This panel closes the front of a benchtop vacuum oven below its door and carries the controls. Sizes run from the middle of its lower front edge: x right, y back, z up.

- Opening: 352 mm wide. The door's recess begins at z 106 and is 30 deep; the panel forms its sill.
- Below: a base plate with 4.5 mm holes at x -140, 0 and 140, y 9, for M4 screws from underneath.
- Behind the recess: a hot steel ring, tapped M4 at x -120, 0 and 120, z 113.5. Spacers 5 long and 10 across stand on its face at y 35.9. The ring may sit or grow 1.5 mm out of place.
- Snap-in switch: cut-out 22.2 wide, 30.2 high, at x 23, z 51.5.
- Snap-in lamp: 8 mm hole at x 54, z 48.5.
- Thermostat: 6 mm spindle at x 128, z 51.5, with M4 screws 14 above and below.
- Earth: a wire from the base, with an M4 ring terminal. The panel carries mains controls, so it must be bonded.
- Indoor use; wiped clean. 400 a year.

One folded sheet can be front, sill and both fixing flanges, so I use 0.91 mm DC01, laser-cut, bent and powder-coated. From the top, the section is a 14 mm lip, a 30 mm sill, a 106 mm front and a 16 mm bottom flange.

The panel is 351.2 mm wide, which leaves 0.4 mm at each side of the opening. The lip's ends are mitred at 45° to meet the lips at the recess's sides.

The three lip holes are 7 mm for M4 screws. That gives the 1.5 mm of float that the hot ring needs, and the 10 mm spacers still cover them. The bottom flange has three 6 mm holes for weld nuts, because nobody can hold a loose nut there once the panel is in place.

The switch and lamp snap into plain cut-outs. The spindle gets a 10 mm hole, and its screws 4.5 mm holes.

The earth wire goes on an M4 weld screw that stands on the bottom flange at x -162, y 9. Its 12 mm head is welded on flat, so it needs no hole. Thread and head are masked from the powder, which would insulate the terminal. Like the weld nuts, the screw is a part of its own and isn't drawn here, but the panel mustn't go into use without it.

CAD program (OpenSCAD, mm):

```openscad
// Control panel. Closes the front under the door and forms the recess's sill. Origin: the middle of its lower front edge.

$fn = 96;
eps = 0.01;

SKIN = 0.91;  // 20 gauge sheet
SKIN_R = 0.91;  // its inside bend radius
SHEET = 1.52;
CLEAR = 4.5;  // M4 clearance hole
FLOAT = 7;  // M4, where the cabinet is screwed to the chamber: room for welding errors and growth with heat
WELD_NUT_HOLE = 6;
CAB_W = 432;
CAB_H = 498;
FOOT_H = 15;
DECK_Z = FOOT_H + SHEET;  // top of the base
TOP_Z = DECK_Z + CAB_H;
AXIS_Z = TOP_Z - CAB_W / 2;
OPENING = 352;
RECESS = 30;  // the door's recess
LIP = 14;  // the lip at its bottom
FLANGE = 16;  // bottom flange
LIP_SCREW = 168.5;
LIP_SCREW_PITCH = 120;
LIP_ROW = [-LIP_SCREW_PITCH, 0, LIP_SCREW_PITCH];
PANEL_GAP = 0.4;
PANEL_SOLE_Y = 9;
PANEL_SOLE_HOLES = [for (x = [-140, 0, 140]) [x, PANEL_SOLE_Y]];
CONTROL_Z = DECK_Z + 51.5;
SWITCH_X = 23;
SWITCH_CUT = [30.2, 22.2];
LAMP_X = 54;
LAMP_Z = CONTROL_Z - 3;
LAMP_D = 8;
DIAL_X = 128;
STAT_SPAN = 28;
STAT_HOLE = 10;

sill = AXIS_Z - OPENING / 2 - DECK_Z;
row = CONTROL_Z - DECK_Z;
end = OPENING / 2 - PANEL_GAP;

function arc(centre, r, from, to, steps = 24) =
    [for (i = [0:steps]) let (a = from + (to - from) * i / steps) centre + r * [cos(a), sin(a)]];

// Section of the bent sheet: x is the depth, y the height.
module folded() {
    outer = SKIN_R + SKIN;
    lip_bend = [RECESS - SKIN_R, sill + SKIN_R];
    sill_bend = [outer, sill - outer];
    sole_bend = [outer, outer];
    polygon([
        [RECESS, sill + LIP],
        each arc(lip_bend, SKIN_R, 0, -90),
        each arc(sill_bend, outer, 90, 180),
        each arc(sole_bend, outer, 180, 270),
        [FLANGE, 0],
        [FLANGE, SKIN],
        each arc(sole_bend, SKIN_R, 270, 180),
        each arc(sill_bend, SKIN_R, 180, 90),
        each arc(lip_bend, outer, -90, 0),
        [RECESS + SKIN, sill + LIP]
    ]);
}

// Cuts an XZ outline through the upright sheet whose front face is at y.
module cut_upright(y) {
    translate([0, y + SKIN + eps, 0])
        rotate([90, 0, 0])
            linear_extrude(SKIN + 2 * eps)
                children();
}

difference() {
    intersection() {
        rotate([90, 0, 90])
            linear_extrude(2 * end, center = true)
                folded();
        translate([0, 2 * RECESS, 0])
            rotate([90, 0, 0])
                linear_extrude(2 * RECESS + 1)
                    polygon([
                        [-end, 0], [end, 0], [end, sill],
                        [end - LIP, sill + LIP], [LIP - end, sill + LIP], [-end, sill]
                    ]);
    }

    cut_upright(0) {
        translate([SWITCH_X, row])
            rotate(90)
                square(SWITCH_CUT, center = true);
        translate([LAMP_X, LAMP_Z - DECK_Z])
            circle(d = LAMP_D);
        translate([DIAL_X, row]) {
            circle(d = STAT_HOLE);
            for (side = [-1, 1])
                translate([0, side * STAT_SPAN / 2])
                    circle(d = CLEAR);
        }
    }

    cut_upright(RECESS)
        for (x = LIP_ROW)
            translate([x, AXIS_Z - DECK_Z - LIP_SCREW])
                circle(d = FLOAT);

    for (p = PANEL_SOLE_HOLES)
        translate([p[0], p[1], -eps])
            cylinder(d = WELD_NUT_HOLE, h = SKIN + 2 * eps);
}
```
